Please design the floor of a quadcopter body; the rest is built up on it. The datum is the middle of the body, x to the nose.

Four arms lie on top. Each is held by two M3 screws from below, at (±26.3, ±18.5) and (±35.6, ±9.9), and these screws also locate the arms: the rotors are 118 mm out from each arm's pair of screws and have only 3.2 mm between propellers. M3 posts stand at (69.4, ±15.25) and (-86.3, ±9.9).

Boards sit at x = 0 and x = -61, each on a 30.5 mm square in M3 or a 20 mm square in M2. A tie loops through the floor at (0, ±5.9), in slots of 9.6 × 2.4 mm along x. Two upright camera plates, 2.5 mm thick, stand at y = ±10.9; each has a foot 7 mm long and 2.3 mm deep centred on x = 77.

At full throttle each arm lifts 20 N and its inner end presses down with about 110 N near (±34, 0). Mass matters. It lands in wet grass. 10,000 a year.

The plate must be stiff, light and accurate at eight holes. I rout it from 2.5 mm carbon-epoxy sheet with the outer fibres along the body.

The eight arm-screw holes are reamed to 3.05 mm, because play there grows about nine times by the time it reaches the rotor. All other M3 holes are 3.2 mm and the M2 holes 2.2 mm.

The outline swells to about 24 mm each side of the centre line where the arms cross, and to lobes round the rear board's outer holes. Between them it draws in to save mass. Windows leave struts between the screw points, with inside corners of at least 0.8 mm so that a 1.5 mm bit can cut them.

The camera plates' feet drop into slots of 7.05 × 2.6 mm. Round reliefs at the slot corners clear the bit's radius, so the square feet go fully home. At 2.3 mm deep they stop 0.2 mm short of the underside.

The part in CadQuery (millimetres):

```python
"""Bottom plate."""

import math
import cadquery as cq

PLATE_T = 2.5
CORNER_R = 0.8  # smallest inside corner of a plate, for a 1.5 mm router bit
M3_CLEAR, M2_CLEAR = 3.2, 2.2
M3_CLOSE = 3.05  # reamed closer than ISO 273, since the arm screws also dowel the arms to this plate
NUT_AT = (26.3, 18.5)  # outer screw of an arm
POST_AT = (35.6, 9.9)  # inner screw of an arm
NOSE_AT = (69.4, 15.25)
TAIL_AT = (-86.3, 9.9)
BAYS_X = (0, -61)  # controller stack and video transmitter
STACK_M3, STACK_M2 = 30.5, 20  # standard square board patterns
CAMERA_GAP = 19.3  # micro FPV camera, 19 mm body
NOSE_EDGE = [(67.3, 20, 3), (77.6, 19.6, 17), (85, 10, 2), (82.4, 6.7, 1.5), (83.4, 0, 20)]
BOTTOM_EDGE = [(-89.4, 0, 12), (-90, 4.4, 3), (-92.2, 7.5, 1.5), (-90.4, 12.8, 1.5), (-83.2, 14.2, 1), (-80.8, 18.2, 3), (-75.4, 18.4, 3), (-70, 12, 1.5),
               (-53.5, 12.8, 1.5), (-48, 18.1, 2), (-42, 18.2, 4), (-27.4, 25.2, 5), (-17, 18.6, 2), (-11.8, 18.6, 2), (-10, 16.8, 1.5), (10, 16.8, 1.5),
               (11.8, 18.6, 2), (17, 18.6, 2), (28.4, 24.7, 3), (40.3, 17.1, 2), (62.5, 15.8, 1.5), *NOSE_EDGE]
NOSE_WINDOW = [(67.9, 9.2, CORNER_R), (68.9, 1.2, CORNER_R), (78.4, 1.2, CORNER_R), (77.6, 5.5, 1.5)]
BOTTOM_WINDOWS = [
    NOSE_WINDOW,
    [(49.8, 10.7, CORNER_R), (55.3, 2, CORNER_R), (66.1, 2, CORNER_R), (62.3, 10.5, CORNER_R)],
    [(37, 3.1, CORNER_R), (50.4, 1.3, CORNER_R), (45, 9.7, CORNER_R)],
    [(-42.7, 1.2, CORNER_R), (-44.6, 5.9, CORNER_R), (-59.6, 7.1, CORNER_R), (-57.3, 1.3, CORNER_R)],
    [(-60.2, 1.4, CORNER_R), (-62.3, 6.9, CORNER_R), (-70.4, 6, CORNER_R), (-67.8, 1.5, CORNER_R)],
]
STACK_WINDOW = [(9, 5, 1), (11.3, 1.2, 1), (24.8, 3.6, 2), (20.8, 10.2, 2)]
CENTRE_WINDOW = [(-8.6, 0, 2), (-6, 3.1, 2.5), (6, 3.1, 2.5), (8.6, 0, 2)]
TAIL_WINDOW = [(-83.8, 0, 1.5), (-81, 4.8, 1.5), (-73, 5.6, 1.5), (-70.3, 0, 1.5)]
TIE_SLOT_Y, TIE_SLOT_L, TIE_SLOT_W = 5.9, 9.6, 2.4
SIDE_Y = (CAMERA_GAP + PLATE_T) / 2
TAB_X, TAB_L = 77, 7
TAB_PLAY, TAB_END_PLAY = 0.1, 0.05  # the camera's screws draw both plates against the inner flanks of their slots
RELIEF_D = 1.7  # frees the square inside corners


def flipped(corners, sx=1, sy=1):
    return [(sx * x, sy * y, r) for x, y, r in corners]


def whole(half):
    """Both sides of an outline that is symmetric about the X axis."""
    return half + [c for c in flipped(half, sy=-1)[::-1] if c[1]]


def outline(corners):
    """A polygon with rounded corners, as lines and tangent arcs."""
    points, ends = [cq.Vector(x, y) for x, y, _ in corners], []
    for before, at, after, (*_, radius) in zip(points[-1:] + points, points, points[1:] + points[:1], corners):
        back, on = (before - at).normalized(), (after - at).normalized()
        run = radius / math.tan(back.getAngle(on) / 2)
        ends.append((at + back * run, at + on * run))
    wire = cq.Workplane("XY").moveTo(ends[-1][1].x, ends[-1][1].y)
    for start, end in ends:
        wire = wire.lineTo(start.x, start.y).tangentArcPoint((end.x, end.y), relative=False)
    return wire.close()


def pair(at):
    return [(at[0], at[1]), (at[0], -at[1])]


def four(at):
    return pair(at) + pair((-at[0], at[1]))


plate = outline(whole(BOTTOM_EDGE)).extrude(PLATE_T)

paired = [*BOTTOM_WINDOWS, STACK_WINDOW, flipped(STACK_WINDOW, sx=-1)]
windows = [flipped(window, sy=side) for window in paired for side in (1, -1)]
windows += [whole(window) for window in (CENTRE_WINDOW, TAIL_WINDOW)]
for window in windows:
    plate = plate.cut(outline(window).extrude(PLATE_T))

tie_slots = cq.Workplane("XY").pushPoints(pair((0, TIE_SLOT_Y))).slot2D(TIE_SLOT_L, TIE_SLOT_W).extrude(PLATE_T)
plate = plate.cut(tie_slots)

# slots for the side plates, with T-bone corners
slot_l, slot_w = TAB_L + TAB_END_PLAY, PLATE_T + TAB_PLAY
end_x, flank_y = slot_l / 2, slot_w / 2
relief_x, relief_y = end_x - RELIEF_D / 2, flank_y + RELIEF_D / 2
side_slot = (
    cq.Workplane("XY", origin=(TAB_X, SIDE_Y, 0))
    .moveTo(end_x, flank_y)
    .threePointArc((relief_x, relief_y), (end_x - RELIEF_D, flank_y))
    .lineTo(RELIEF_D - end_x, flank_y)
    .threePointArc((-relief_x, relief_y), (-end_x, flank_y))
    .lineTo(-end_x, -flank_y)
    .threePointArc((-relief_x, -relief_y), (RELIEF_D - end_x, -flank_y))
    .lineTo(end_x - RELIEF_D, -flank_y)
    .threePointArc((relief_x, -relief_y), (end_x, -flank_y))
    .close()
    .extrude(PLATE_T)
)
plate = plate.cut(side_slot).cut(side_slot.mirror("XZ"))

plate = (
    plate.faces(">Z").workplane(origin=(0, 0, PLATE_T))
    .pushPoints(four(NUT_AT) + four(POST_AT)).hole(M3_CLOSE)
    .pushPoints(pair(NOSE_AT) + pair(TAIL_AT)).hole(M3_CLEAR)
)
for x in BAYS_X:
    plate = (
        plate.faces(">Z").workplane(origin=(x, 0, PLATE_T))
        .rarray(STACK_M3, STACK_M3, 2, 2).hole(M3_CLEAR)
        .rarray(STACK_M2, STACK_M2, 2, 2).hole(M2_CLEAR)
    )

result = plate
```
